A welded machine frame needs a member across its back, once at the bottom and once at the top. It ties the two rear legs together and holds a removable rear panel.

Positions count from the left leg's inner face.

- The right leg's inner face is at 840 mm. Both legs are 50 mm deep, and the rail's rear face lies flush with theirs.
- A 50 mm square side rail butts against the front face, centred at 665 mm, and brings up to 1,000 N downwards.
- A machine bed lies on the upper one, its load counted above; a floor sheet is welded under the lower.
- The panel is held by M5 screws at 60, 420 and 780 mm, at mid-height of the rear face. They are driven from behind the machine, with no access to the far side of the wall.
- Painted, indoors; edges are handled during assembly.
- 300 a year.

The rail is a beam between two legs with a load near one end. Square tube, 50 × 50 × 3 mm in S235, matches the legs' depth, so both faces come flush and weld without packing.

The side rail's 1,000 N gives 1,000 × 665 × 175 / 840 = 139 N m. With a section modulus of 8,040 mm³, the rounded corners allowed for, that is 17 MPa, so the wall is chosen for easy welding rather than strength.

The tube is sawn square to 840 mm. Three 7 mm holes go through the rear wall only, at 60, 420 and 780 mm. They take M5 rivet nuts, which are set from outside; a 3 mm wall is too thin for a good M5 thread, and a loose nut couldn't be reached. The sawn edges are broken by 0.3 mm by hand before coating.

The model, in CadQuery:

```python
"""Rear rail, stood on end: z runs from the left leg's inner face to the right leg, x points to the rear and y up."""

import cadquery as cq

WIDTH = 1000
RAW_EDGE = 0.3  # cut edges of sheet, plate and tube that a hand meets are broken by this much before coating
TUBE, WIDE_TUBE, TUBE_R = 50, 110, 4
TUBE_WALL = 3
REAR_RAIL_L = WIDTH - WIDE_TUBE - TUBE
REAR_SCREW_X = (-360, 0, 360)
RIVET_NUT_HOLE = 7


def tube_stock(w, h, length, wall, radius):
    bore = (
        cq.Workplane("XY")
        .rect(w - 2 * wall, h - 2 * wall)
        .extrude(length)
        .edges("|Z")
        .fillet(radius - wall)
    )
    return cq.Workplane("XY").rect(w, h).extrude(length).edges("|Z").fillet(radius).cut(bore)


def box_tube(w, h, length, wall=TUBE_WALL, radius=TUBE_R):
    """Tube with the cut edges of both ends broken."""
    return tube_stock(w, h, length, wall, radius).faces("|Z").edges().chamfer(RAW_EDGE)


result = (
    box_tube(TUBE, TUBE, REAR_RAIL_L)
    .copyWorkplane(cq.Workplane("YZ", origin=(TUBE / 2, 0, REAR_RAIL_L / 2)))
    .pushPoints([(0, x) for x in REAR_SCREW_X])
    .hole(RIVET_NUT_HOLE, TUBE_WALL)
)
```
